- Upper shell of a toy robot's right foot, over a driven sole. Datum: the ankle's axis on the foot's midline.
- Two steel pins, 3 × 45 mm, lie across the foot: one on the axis, one 14 mm ahead and 4 mm down. The shin hangs on the first, between faces 15.5 mm to each side. A rod near the midline pulls on the second with up to 19 N.
- The shin's lower edge is 42 mm wide and reaches 27 mm ahead and 20 mm behind. From 16.3 mm outward, its flanks are cut away to 15 mm round the axis and, to clear the second pin's bearings, to 5.1 mm round a point 15.3 mm ahead and 2.3 mm up. The shin leans forward by up to 15.5°, and must stop after leaning back 10°.
- Covers hide the pins' ends on both sides: 14.3 mm in radius, with a tail of 4.4 mm radius centred 15.4 mm ahead and 1.9 mm down. Each has two 3 mm pegs, 7.5 mm from the axis.
- Sole: 7 mm tubes with 4.6 mm sockets, 50 mm ahead and 30.2 mm behind, and a lug 49 mm ahead on the inner side.
- A motor, 17.1 mm across, lies 12.2 mm ahead and 18.6 mm down, and ends 24 mm outward.
- Weight: 6.4 N. 100,000 a year.

One ABS piece with a 1.5 mm wall does the work of shell and bearing block. Two ears stand beside the shin's opening. From them, bosses reach in to 15.7 mm from the midline and hold the ankle pin over 6.8 mm on each side, right beside the shin. The weight therefore hardly bends the pin.

The second pin is held from 18.3 mm outward. With 19 N at its middle it sees 19 × 36.6 / 4 = 174 N·mm, or 66 MPa, which steel takes easily.

The pins end below the floor of a pocket in each ear, so the covers go on over them and keep them in. Ledges behind the axis stop the shin. A round notch under each ear, 9.15 mm in radius, clears the motor's end, which lies outward in this foot and inward in the left one.

Two bosses take screws up through the sole, and a side well takes a third into the toe's lug. The pockets and the well cannot draw upward, so the mould has a slide on each side, and the inner one also forms the well.

CAD program (CadQuery, mm):

```python
"""Right foot, drawn as the left one and mirrored at the end.

The origin is on the ground midway between the feet: the ankle's axis crosses the foot's midline at (-38, 0, 32). The toe points to -y, and z is up.
"""

import math
import cadquery as cq

WALL = 1.8
COVER_WALL = 1.5
RIB = 1.4
DRAFT = 1
PIN_DRAFT = 0.7
PILOT, CLEAR, BOSS, WELL, SEAT = 1.7, 2.4, 4.4, 4.8, 1.6  # for tapping screws of 2.2
PEG = 3
PLAY = 0.2

LEG_X = 38
ANKLE = (0, 32)
ROD_FOOT = (ANKLE[0] - 14, ANKLE[1] - 4)  # the leg rod's lower pin
HANGER_X = (13.1, 15.5)
EAR_X, CAP_R, CAP_PEG, ANKLE_PIN = 21.9, 14.3, 7.5, 3
CAP_TAIL, CAP_TAIL_R, CAP_TURN = 15.5, 4.4, 7  # the ankle cap runs out toward the toe, and covers the leg rod's pin
MOUTH, MOUTH_Z0, HEEL_STOP = (-37, 27), 30, (11, 13.5, 31.05)  # the foot's opening along y, where its walls are closest, and the ledges that stop the shin (y, y, z)
TOE_MARK = (-54.5, 15, 6.4)  # a shallow recess: its y, length and width
SEAM = ((-68, 25.5, 0), (-36, 11.5, 70), (8, 11.5, 90), (44, 19.5, 0))  # between foot and sole (y, z, radius)
AXLE = (16.5, 12)
MODULE = 0.5
PINION = 9
FIRST = (27, 9)
SECOND = (30, 10)
AXLE_TEETH = 30
MOTOR_D = 17.1
GEAR_RISE = 8
# The outer body as rows (z, x0, x1, y0, y1, fullness in front, fullness behind); fullness 2 is an ellipse, 5 nearly square.
FOOT = (
    (7, 5.3, 70.7, -63, 38.3, 3.2, 2.5), (13, 5.8, 70.2, -62.8, 38, 3.2, 2.5), (22, 8, 68, -62.3, 37, 3.2, 2.6), (28, 10.5, 65.5, -57.2, 35, 3.3, 2.8),
    (33, 13.8, 62.2, -48, 32, 3.5, 3), (36, 17.5, 58.5, -40, 29, 3.8, 3.3), (37.5, 22, 54, -31, 24, 4, 3.5))
CROWN = -16  # the y at which the foot is widest


def stride(a, b):
    """The distance along the surface from one row to another."""
    return math.hypot(b[0] - a[0], max(abs(v - u) for u, v in zip(a[1:5], b[1:5])))


def running(lengths):
    """The running total of the lengths, from 0."""
    run = [0]
    for length in lengths:
        run.append(run[-1] + length)
    return run


def faired(rows):
    """Many rows on curves that pass through the given ones and never overshoot them."""
    steps = [stride(a, b) for a, b in zip(rows, rows[1:])]
    rates = [[(v - u) / h for u, v in zip(a, b)] for a, b, h in zip(rows, rows[1:], steps)]
    slopes = [rates[0], *([2 * p * q / (p + q) if p * q > 0 else 0 for p, q in zip(a, b)] for a, b in zip(rates, rates[1:])), rates[-1]]
    fine = []
    for k, h in enumerate(steps):
        count = math.ceil(h / 0.2)
        for t in (i / count for i in range(count)):
            fine.append([(1 + 2 * t) * (1 - t) ** 2 * a + t * (1 - t) ** 2 * h * p + t * t * (3 - 2 * t) * b + t * t * (t - 1) * h * q
                         for a, b, p, q in zip(rows[k], rows[k + 1], slopes[k], slopes[k + 1])])
    return [*fine, list(rows[-1])]


def between(rows, keys, key):
    """The row at which the rising keys reach key."""
    k = min(max(sum(q <= key for q in keys) - 1, 0), len(rows) - 2)
    t = (key - keys[k]) / (keys[k + 1] - keys[k])
    return [a + (b - a) * t for a, b in zip(rows[k], rows[k + 1])]


def row_at(fine, z, inset):
    """The row at z, moved in by inset square to the surface."""
    heights = [r[0] for r in fine]
    row = between(fine, heights, z)
    if inset:
        turns = [math.pi * k / 48 for k in range(49)]
        near = [(between(fine, heights, min(max(z + inset * math.cos(t), heights[0]), heights[-1])), inset * math.sin(t)) for t in turns]
        for i, way in ((1, 1), (2, -1), (3, 1), (4, -1)):
            row[i] = (max if way > 0 else min)(r[i] + way * step for r, step in near)
    return row


def stations(inset):
    """Rows at even steps along the surface: a loft through uneven ones bulges."""
    rows = faired(FOOT)
    low, high = FOOT[0][0] + inset, FOOT[-1][0] - inset
    fine = [row_at(rows, low + (high - low) * (1 - math.cos(math.pi * k / 120)) / 2, inset) for k in range(121)]
    run = running(stride(a, b) for a, b in zip(fine, fine[1:]))
    count = min(max(round(run[-1] / 4), 12), 26)
    return [between(fine, run, run[-1] * k / count) for k in range(count + 1)]


def arch(row, side):
    """One half of a row as a spline."""
    z, x0, x1, y0, y1, front, back = row
    high = abs((x1 if side > 0 else x0) - LEG_X)
    fine = []
    for k in range(241):
        t, (foot, power) = math.pi * k / 240, (y0, front) if k < 120 else (y1, back)
        rise = math.sin(t) ** (2 / power) if 0 < k < 240 else 0
        fine.append((LEG_X + side * high * rise, CROWN + (foot - CROWN) * abs(math.cos(t)) ** (2 / power), z))
    run = running(math.dist(p, q) for p, q in zip(fine, fine[1:]))
    points = [cq.Vector(*between(fine, run, run[-1] * k / 14)) for k in range(15)]
    ways = [cq.Vector(way * side * run[-1] / 14, 0, 0) for way in (1, -1)]
    return cq.Edge.makeSpline(points, tangents=ways, parameters=list(range(15)), scale=False)


def body(inset=0.0):
    """The solid of the foot's skin, inset as given."""
    return cq.Solid.makeLoft([cq.Wire.assembleEdges([arch(row, half) for half in (1, -1)]) for row in stations(inset)])


PLANES = {"x": "YZ", "z": "XY"}
REACH = 55


def spot(axis, at, h):
    u, v = at
    return (h, u, v) if axis == "x" else (u, v, h)


def polar(at, radius, angle):
    return at[0] + radius * math.cos(math.radians(angle)), at[1] + radius * math.sin(math.radians(angle))


def outline(points):
    """A wire through corners (u, v, radius)."""
    wire = cq.Wire.makePolygon([cq.Vector(u, v, 0) for u, v, _ in points], close=True)
    for u, v, radius in points:
        if radius:
            corner = min(wire.Vertices(), key=lambda q: math.dist(q.toTuple(), (u, v, 0)))
            wire = wire.fillet2D(radius, [corner])
    return wire


def rectangle(u0, u1, v0, v1):
    (u0, u1), (v0, v1) = sorted((u0, u1)), sorted((v0, v1))
    return outline([(u0, v0, 0), (u1, v0, 0), (u1, v1, 0), (u0, v1, 0)])


def hull(*circles):
    """The wire round circles (at, radius) that are listed anticlockwise."""
    edges, lines = [], []
    for (a, ra), (b, rb) in zip(circles, (*circles[1:], circles[0])):
        way = math.degrees(math.atan2(b[1] - a[1], b[0] - a[0]) - math.acos((ra - rb) / math.dist(a, b)))
        lines.append((polar(a, ra, way), polar(b, rb, way), way))
    for (at, radius), (_, start, arrive), (end, onward, leave) in zip(circles, (lines[-1], *lines), lines):
        middle = polar(at, radius, arrive + (leave - arrive) % 360 / 2)
        edges.append(cq.Edge.makeThreePointArc(cq.Vector(*start), cq.Vector(*middle), cq.Vector(*end)))
        edges.append(cq.Edge.makeLine(cq.Vector(*end), cq.Vector(*onward)))
    return cq.Wire.assembleEdges(edges)


def slab(axis, wire, a, b, draft=0):
    """A wire drawn at a, carried to b, and narrowing on the way by the draft."""
    place = lambda w, h: w.moved(cq.Location(cq.Plane.named(PLANES[axis], spot(axis, (0, 0), h))))
    if not draft:
        return cq.Solid.extrudeLinear(cq.Face.makeFromWires(place(wire, a)), cq.Vector(*spot(axis, (0, 0), b - a)))
    narrow = wire.offset2D(-abs(b - a) * math.tan(math.radians(draft)), "intersection")[0]
    return cq.Solid.makeLoft([place(wire, a), place(narrow, b)])


def rod(axis, at, d, a, b, draft=0):
    """A round of diameter d at a that widens toward b by the draft."""
    plane = cq.Plane(origin=spot(axis, at, a), xDir=spot(axis, (0.8, 0.6), 0), normal=spot(axis, (0, 0), b - a))
    long = abs(b - a)
    if draft:
        solid = cq.Solid.makeCone(d / 2, d / 2 + long * math.tan(math.radians(draft)), long)
    else:
        solid = cq.Solid.makeCylinder(d / 2, long)
    return solid.moved(cq.Location(plane))


def cored(axis, at, mouth, floor):
    """The drafted hole for a tapping screw."""
    return rod(axis, at, PILOT + 0.1, mouth - math.copysign(0.2, floor - mouth), floor, -PIN_DRAFT)


# Each screw: its place, and the face on which the halves meet
FOOT_SCREWS = (((0, -50), 16), ((0, 30.2), 16))  # up through the sole
FOOT_SIDE_SCREW = ((-49, 23), LEG_X - 20.5)


def cap_face(more=0.0):
    """The outline of the ankle cap."""
    return hull((ANKLE, CAP_R + more), (polar(ANKLE, CAP_TAIL, 180 + CAP_TURN), CAP_TAIL_R + more))


def seam(lift, to):
    """What lies between the seam of foot and sole, lifted as given, and the height to."""
    return outline([*((y, z + lift, r) for y, z, r in SEAM), (SEAM[-1][0], to, 0), (SEAM[0][0], to, 0)])


def cap_pegs():
    return [polar(ANKLE, CAP_PEG, CAP_TURN + s * 90) for s in (-1, 1)]


def foot_mouth():
    """The opening for the shin, between the ears; in front of them it is wider, where the shin leans in."""
    wide, (front, rear) = EAR_X + 0.3, MOUTH
    half = [(wide + 0.8, front - 0.3, 11), (wide + 0.8, -17.2, 0), (wide, -15.5, 0), (wide, rear + 0.3, 11)]
    points = [*((LEG_X + u, v, r) for u, v, r in half), *((LEG_X - u, v, r) for u, v, r in reversed(half))]
    return slab("z", outline(points), MOUTH_Z0 + 0.3 / math.tan(math.radians(DRAFT)), MOUTH_Z0, DRAFT)


def cap_pocket(side):
    """The pocket for an ankle cap, with the holes for its pegs and for the pins of the ankle and the leg rod."""
    x, face = lambda h: LEG_X + side * h, EAR_X + WALL
    return [slab("x", cap_face(0.2 + 26 * math.tan(math.radians(2))), x(face + 26), x(face), 2),
            *(rod("x", at, ANKLE_PIN + 0.05, x(HANGER_X[1] + PLAY - 0.1), x(face + 1)) for at in (ANKLE, ROD_FOOT)),
            *(rod("x", at, PEG, x(EAR_X - 0.5), x(face + 1)) for at in cap_pegs())]


def foot_side_well():
    """The well of the side screw, with the clearance hole in its floor."""
    (y, z), face = FOOT_SIDE_SCREW
    wide = WELL / 2 + REACH * math.tan(math.radians(DRAFT))
    profile = [(0, -0.2), (CLEAR / 2, -0.2), (CLEAR / 2, SEAT), (WELL / 2, SEAT), (wide, SEAT + REACH), (0, SEAT + REACH)]
    return cq.Workplane("XY", origin=(0, y, z)).polyline([(face - h, r) for r, h in profile]).close().revolve(360, (0, 0, 0), (1, 0, 0)).val()


def foot_train():
    """The shafts of a foot's drive: motor, first gear, second gear, axle."""
    second = polar(AXLE, MODULE * (SECOND[1] + AXLE_TEETH) / 2, 180 - GEAR_RISE)
    first = polar(second, MODULE * (FIRST[1] + SECOND[0]) / 2, 180) if False else polar(second, MODULE * (FIRST[1] + SECOND[0]) / 2, 180)
    return polar(first, MODULE * (PINION + FIRST[0]) / 2, 180), first, second, AXLE


def motor_notches():
    """The motor's end passes up under either ear."""
    at = foot_train()[0]
    return [slab("x", hull((at, MOTOR_D / 2 + 0.6), ((at[0], 0), MOTOR_D / 2 + 1)), LEG_X + s * (EAR_X - 1), LEG_X + s * (EAR_X + WALL + 0.1)) for s in (1, -1)]


def make_left_foot():
    ((y, z), face), (stop_y0, stop_y1, stop_z), (mark_y, long, wide) = FOOT_SIDE_SCREW, HEEL_STOP, TOE_MARK
    lean = math.tan(math.radians(DRAFT))
    rim = CAP_R + 0.5 + RIB
    backing = hull((ANKLE, rim), ((ANKLE[0], 60), rim + 0.6), ((-CAP_TAIL, 60), rim - CAP_R + CAP_TAIL_R + 0.6), (polar(ANKLE, CAP_TAIL, 180 + CAP_TURN), rim - CAP_R + CAP_TAIL_R))
    screws = [((LEG_X + u, v), level) for (u, v), level in FOOT_SCREWS]
    ribs = [*(rod("z", at, BOSS, level, 45, DRAFT) for at, level in screws), slab("z", rectangle(0, face + 0.3, y - 3.9, y + 3.9), z + 0.3 / lean, z - 3.6, DRAFT)]
    ears, bosses = [], []
    for s in (1, -1):
        x = lambda h: LEG_X + s * h
        ears.append(slab("x", cap_face(-0.1), x(EAR_X + WALL), x(EAR_X - 0.5)))
        leaning = (
            cq.Workplane("XZ")
            .polyline([(x(EAR_X - 20 * lean), MOUTH_Z0 + 20), (x(EAR_X + 20 * lean), MOUTH_Z0 - 20), (x(40), 0), (x(40), 60)])
            .close()
            .extrude(40, both=True)
        )
        ribs.append(slab("x", backing, x(EAR_X - 2), x(40)).intersect(leaning.val()))
        bosses += [slab("x", hull((at, r), ((at[0], MOUTH_Z0), r + 0.06)), x(reach), x(EAR_X + 0.6)) for at, r, reach in ((ANKLE, 3.3, HANGER_X[1] + PLAY), (ROD_FOOT, 3, EAR_X - 3.6))]
        bosses.append(slab("z", rectangle(x(HANGER_X[0]), x(EAR_X + 0.6), stop_y0, stop_y1), stop_z, stop_z - 5.4, DRAFT))
    bosses += [rod("z", at, BOSS, level, level + 8, DRAFT) for at, level in screws]
    mark = slab("z", hull(*(((LEG_X + s * (long - wide) / 2, mark_y), wide / 2 + 0.2) for s in (-1, 1))), 40, 22, DRAFT)

    foot = body().fuse(*ears).clean()
    foot = foot.cut(body(COVER_WALL).cut(*ribs)).clean()
    foot = foot.cut(slab("x", seam(0.05, -2), 0, 80), foot_mouth()).clean()
    foot = foot.fuse(*bosses).clean()
    foot = foot.cut(*cap_pocket(1), *cap_pocket(-1), *motor_notches(), foot_side_well(), *(cored("z", at, level, level + 12) for at, level in screws)).clean()
    return foot.cut(mark.cut(body(0.4))).clean()


result = cq.Workplane(obj=make_left_foot()).mirror("YZ")
```
